The crosswise axis of a gantry is a trough-shaped frame, 1,170 mm long, with a carriage running inside. This part covers the middle of its open side, which faces sideways. Depths are from the frame's outer face.

- Sealing strips close the slots beside it, which begin at ±35 mm from the centre line. Carriage ribs pass at ±36 mm.
- Under the cover the carriage has a central ridge, 14 mm wide at 3.5 mm depth and 18 mm wide at 10.5 mm, where a flat deck begins.
- The carriage also carries a plate that passes over the cover, 1 mm outside the frame's outer face.
- Support only at the end blocks: two 3 mm pins at each end, ±14 mm from the centre line, 4.75 mm deep, reaching 6 mm into the cover.
- The bridge accelerates at 5 m/s² square to the cover, and at about 12.5 m/s² in an emergency stop. In normal running the cover must not touch the carriage.
- Dust and dry chips, 5 to 40 °C.
- 400 a year.

A cover held only at its ends must be stiff across 1.17 m, yet only 1 mm lies between it and the carriage inside, and between it and the carriage's plate outside. A flat strip 70 × 2.5 mm would bend about 9 mm at 5 m/s². So two tapered beads run along the inside at ±14 mm, 7 mm deep, in the space beside the carriage's ridge. They raise the second moment of area from 91 to about 1,900 mm⁴, and the bend falls to 0.7 mm. That holds if the acceleration is ramped up; a sudden start could double it.

The bend leaves 0.3 mm of the gap, but an extrusion this long can come bowed by 0.8 mm, and would then overrun the gap by 0.5 mm in normal running. So before it is drilled, each cover is straightened to within 0.2 mm over its length, measured standing on its long edge so that its weight doesn't bend it. Bend and bow together then take 0.9 mm of the 1 mm, which leaves 0.1 mm.

At 12.5 m/s² the bend is 1.8 mm, so the cover can brush the carriage or its plate in an emergency stop. I accept that and would test it.

The beads also give the pins enough metal: a 3 mm hole is reamed 6 mm deep into each bead end. The length of 1,169.4 mm leaves 0.3 mm at each end block.

The section is constant, so it is extruded in 6063-T6, sawn, straightened, drilled in a jig and anodised.

The part in build123d (millimetres):

```python
"""Y cover. x runs along the frame from one end, the centre line is at y = 0, and the frame's outer face is at z = 65."""

from types import SimpleNamespace as Sizes
from build123d import *

PLATE = 3.04
GUIDE_20 = Sizes(wide=20, high=20, foot=4, block_wide=44, top=30, block_long=75, bolt=5, bolts=(18, 16), thread=7.5)
Y = Sizes(name="Y", wide=145, high=65, long=1170, at=545, guide=GUIDE_20, rail_y=44, rail_z=14, slot=18, trough=(23, 4),
          wall=4, eaves=51, ports=((61.5, 8.5), (63, 57.5)), pins=(28.5, 8), bolt=6, grip=23, bolt_long=35, fixed_long=32, pilot=56,
          fixed="3202", floating="6001", locknut=(25, 5), journal=12, journal_long=34, screw=20, lead=20, nut=(36, 60), bead=9.5,
          carriage=190, blocks=55, deck=54.5, housing=(21.5, 10), wing=3.5, block_screws=(12, 10), retainer=(16.5, 16.5), way_plug=(6, 5),
          mount_bolts=(28, 22), mount_bolt=5, lube=617, buffer=Sizes(d=40, bore=29, long=28, seat=6),
          retainer_plate=Sizes(thick=PLATE, rim=5, screws="Cap"))
COVER = Sizes(thick=2.5, bead_y=14, pin=3, pin_long=12, gap=0.3)
EAST = (1, 0, 0)
WEST = (-1, 0, 0)
BOTH = (-1, 1)
CUT = Mode.SUBTRACT


def facing(at, out, along=None):
    """A place whose Z points along out, and whose X points along `along`."""
    return Plane(origin=at, x_dir=along, z_dir=out).location


def both_sides(half):
    """An outline from its right half."""
    return [*half, *((-u, v) for u, v in reversed(half) if u)]


def outline(points, mode=Mode.ADD):
    Polygon(*points, align=None, mode=mode)


def patch(u0, u1, v0, v1, radius=0, mode=Mode.ADD):
    with Locations(((u0 + u1) / 2, (v0 + v1) / 2)):
        if radius:
            RectangleRounded(abs(u1 - u0), abs(v1 - v0), radius, mode=mode)
        else:
            Rectangle(abs(u1 - u0), abs(v1 - v0), mode=mode)


def half_section(outside, inside=None):
    """The face to revolve about Z, from lists of (diameter, z) with z rising."""
    inside = inside or [(0, outside[0][1]), (0, outside[-1][1])]
    return Face(Wire.make_polygon([(d / 2, 0, z) for d, z in dict.fromkeys([*outside, *reversed(inside)])]))


def sink(spots, out, *steps):
    """Stepped holes into the face that looks along out; steps are (diameter, depth)."""
    cutter = Solid.revolve(half_section([(d, -depth) for d, depth in reversed(steps)]), 360, Axis.Z)
    with Locations(*(facing(at, out) for at in spots)):
        add(cutter, mode=CUT)


def reamed(spots, out, d, depth):
    """Holes that are reamed down to the drill's point."""
    sink(spots, out, (d + 0.6, 0), (d, 0.3), (d, depth), (d - 0.2, depth), (0, depth + 0.3 * (d - 0.2)))


def cover_pins(m, x):
    return [(x, side * COVER.bead_y, m.high - m.bead / 2) for side in BOTH]


def cover_section(m):
    half = m.rail_y - m.slot / 2
    with BuildSketch() as s:
        patch(-half, half, m.high - COVER.thick, m.high, 0.5)
        with Locations(*((side * COVER.bead_y, m.high) for side in BOTH)):
            outline(both_sides([(3, -m.bead), (5, -COVER.thick)]))
    return s.sketch


m = Y

with BuildPart() as p:
    extrude(Plane.YZ.offset(COVER.gap) * cover_section(m), m.long - 2 * COVER.gap)
    # Straightened to within 0.2 mm over its length before these holes are drilled
    reamed(cover_pins(m, COVER.gap), WEST, COVER.pin, COVER.pin_long / 2)
    reamed(cover_pins(m, m.long - COVER.gap), EAST, COVER.pin, COVER.pin_long / 2)

result = p.part
```
